- Joins a motor drive to the forearm cuff of an orthosis, and is the pivot on which the drive swings through 29°.
- Datum: the drive's back plate, on the face toward the arm.
- From there toward the arm: a 0.8 mm washer, the 2 mm cuff with a bush of 8 mm bore, another 0.8 mm washer. The washers are 18 mm across. The stack wants 0.2 mm of play.
- Into the drive: a 4.3 mm hole through the 2.5 mm plate, then an M4 thread 6 mm deep. A moving nut passes 9.1 mm from the datum.
- Toward the skin: a round well, 20 mm wide, in foam that stands 6 mm off the cuff.
- The ram pulls with 48 N, 14.5 mm into the drive from the datum.
- Sweat; must come out for service.
- One per product, 100 a year.

A shoulder screw does both jobs: it clamps on the drive and leaves the cuff free. I turn it from 303 bar, which cuts well. Its sulphur makes it pit sooner in salt sweat than 304 or 316 would, so look it over at each service and replace it if it is pitted.

The shoulder is 7.96 mm across for the 8 mm bush. Its length is 2 + 2 × 0.8 + 0.2 = 3.8 mm, so the play is built in and does not depend on how hard the fitter tightens. The M4 end reaches 8.3 mm. That uses 5.8 mm of the threaded hole and stops 0.8 mm short of the moving nut. The head rubs on its washer at every swing and could work the screw loose, so the thread gets a thread lock of a grade that hand tools undo.

The pull tilts the joint about the cuff's middle with 48 N × (14.5 + 1.9) mm = 0.79 N m. The plate bears on one washer's rim at 9 mm, and the head's rim on the other washer at 8.5 mm on the opposite side, so each takes 0.79 N m / 17.5 mm = 45 N. Off centre, this bends the screw with 45 N × 8.5 mm = 0.38 N m, less 48 N × 1.9 mm = 0.09 N m from the bush: 0.29 N m. If the 3 mm relief groove carried it alone, that would be 110 MPa of bending and 6 MPa of tension, about half of the 240 MPa or so at which 303 yields. Once the screw is tight, the shoulder's face takes most of it.

The head is a disc 17 mm across and only 2 mm thick, so it stays about 3 mm below the foam. Two 1.6 mm holes at 11 mm take a pin spanner.

The part in CadQuery (millimetres):

```python
"""Trunnion screw."""

import cadquery as cq

CUFF_T = 2


class Pivot:
    """A pivot screw."""

    def __init__(self, thread, pitch, length, relief_d, relief_w, bore):
        self.thread = thread
        self.pitch = pitch
        self.length = length
        self.relief_d = relief_d
        self.relief_w = relief_w
        self.bore = bore


TRUNNION_PIVOT = Pivot(4, 0.7, 8.3, 3, 1.1, 8)
WASHER_T = 0.8
END_PLAY = 0.2
DISC_D = 17
DISC_T = 2
SPANNER_HOLE = 1.6
SPANNER_PITCH = 11
CHAMFER = 0.5  # on heads and thread ends
RUN = 0.04
TRUNNION_SHOULDER = CUFF_T + 2 * WASHER_T + END_PLAY


def turned(profile):
    """The round piece about Z whose half section has the points (radius, z)."""
    return cq.Workplane("XZ").polyline(profile).close().revolve(360, (0, 0, 0), (0, 1, 0))


def pivot_shank(pivot, shoulder):
    """Thread, relief and shoulder of a pivot screw; the shoulder starts at z = 0."""
    thread, neck, journal = pivot.thread / 2, pivot.relief_d / 2, (pivot.bore - RUN) / 2
    return [(0, -pivot.length), (thread - CHAMFER, -pivot.length), (thread, CHAMFER - pivot.length), (thread, -pivot.relief_w), (neck, -pivot.relief_w), (neck, 0),
            (journal - 0.2, 0), (journal, 0.2), (journal, shoulder)]


pivot = TRUNNION_PIVOT
shoulder = TRUNNION_SHOULDER

top, rim = shoulder + DISC_T, DISC_D / 2
screw = (
    turned(pivot_shank(pivot, shoulder) + [(rim, shoulder), (rim, top - CHAMFER), (rim - CHAMFER, top), (0, top)])
    .faces(">Z").workplane(origin=(0, 0, top))
    .pushPoints([(-SPANNER_PITCH / 2, 0), (SPANNER_PITCH / 2, 0)])
    .hole(SPANNER_HOLE, DISC_T)
)

result = screw
```
